Bearing for the knee hinge of a wearable seat, one in each of two plastic hubs. Distances are from the hinge's middle plane.

- Hub bore: 12.6 mm, from 10.8 to 19 mm out, with a 0.5 mm lead-in at the outer end.
- A 9.8 mm steel pin runs through both hubs and is fitted afterwards.
- The ears that hold the pin start 21.4 mm out. Hub and ear must not rub on each other.
- Room round the hub's outer face: 18.6 mm diameter.
- Load: 2.7 kN shared by the two hubs, while the hinge is almost still. It swings through up to 69° in use, with little load.
- No grease; mud and water get in.
- It has to stay in its hub by itself while the hinge is put together, without glue.
- 80,000 a year.

The bush has to slide dry on steel and clip into its hub, which suits moulded acetal. An 18 mm flange, 2 mm thick, lies on the hub's outer face and takes the side thrust. It leaves 0.4 mm to the ear, so no loose washer is needed.

A barb at the inner end holds the bush. It measures 13.2 mm across and must pass a 12.6 mm bore, so the circumference has to shrink by π × 0.6 = 1.9 mm. A 2 mm slit along one side allows just that. With the pin inside, the bore can close by only a tenth of a millimetre or so, and the barb can't come back out.

Each bush carries 1.35 kN. Over 8.2 mm of hub and the pin's width less the slit, that is 1,350 / (8.2 × 7.8) = 21 MPa, which acetal bears at rest. The bore opens slightly toward the flange, for draft.

CAD program (FreeCAD, mm):

```python
"""Knee bush. Slit, so that its barb passes the seat; once the pin is in, it can't close again.
Origin on the pin's axis in the hub's outer face, 19 mm from the hinge's middle plane; z points outward, to the ear."""

import math
import FreeCAD as App
import Part
from FreeCAD import Vector

DRAFT = 0.6
LEAD_IN = 0.6
PIN_HOLE = 10
BUSH_D = 12.5
BUSH_SLIT = 2
BUSH_FLANGE_D, BUSH_FLANGE_T = 18, 2            # the flange is the knee's thrust face
BARB, BARB_LENGTH = 0.35, 2
HUB_IN = 10.8
HUB_HALF = 19
SIDE_PLAY = 0.2
BUSH_NECK = HUB_HALF - HUB_IN + SIDE_PLAY


def slit_section(z):
    """The slit's outline at height z; it widens away from z = 0."""
    grow = abs(z) * math.tan(math.radians(DRAFT))
    x0, x1 = -BUSH_FLANGE_D - grow, grow
    y = BUSH_SLIT / 2 + grow
    return Part.makePolygon([Vector(x0, -y, z), Vector(x1, -y, z), Vector(x1, y, z), Vector(x0, y, z), Vector(x0, -y, z)])


r, bore, flange, neck = BUSH_D / 2, PIN_HOLE / 2, BUSH_FLANGE_D / 2, -BUSH_NECK
corners = [(bore + 0.5, BUSH_FLANGE_T), (flange - LEAD_IN, BUSH_FLANGE_T), (flange - 0.02, BUSH_FLANGE_T - LEAD_IN), (flange, 0), (r, 0), (r, neck),
           (r + BARB, neck - BARB / 2), (r - 0.3, neck - BARB_LENGTH), (bore - 0.04, neck - BARB_LENGTH), (bore + 0.08, BUSH_FLANGE_T - 0.4)]
# drawn on the -x side, so that the seam of the revolved faces falls in the slit
points = [Vector(-x, 0, z) for x, z in corners]
profile = Part.Face(Part.makePolygon(points + points[:1]))
bush = profile.revolve(Vector(0, 0, 0), Vector(0, 0, 1), 360)

slit = [Part.makeLoft([slit_section(0), slit_section(z)], True, True) for z in (2 * BUSH_D, -2 * BUSH_D)]
bush = bush.cut(slit)

result = bush
Part.show(result)
```
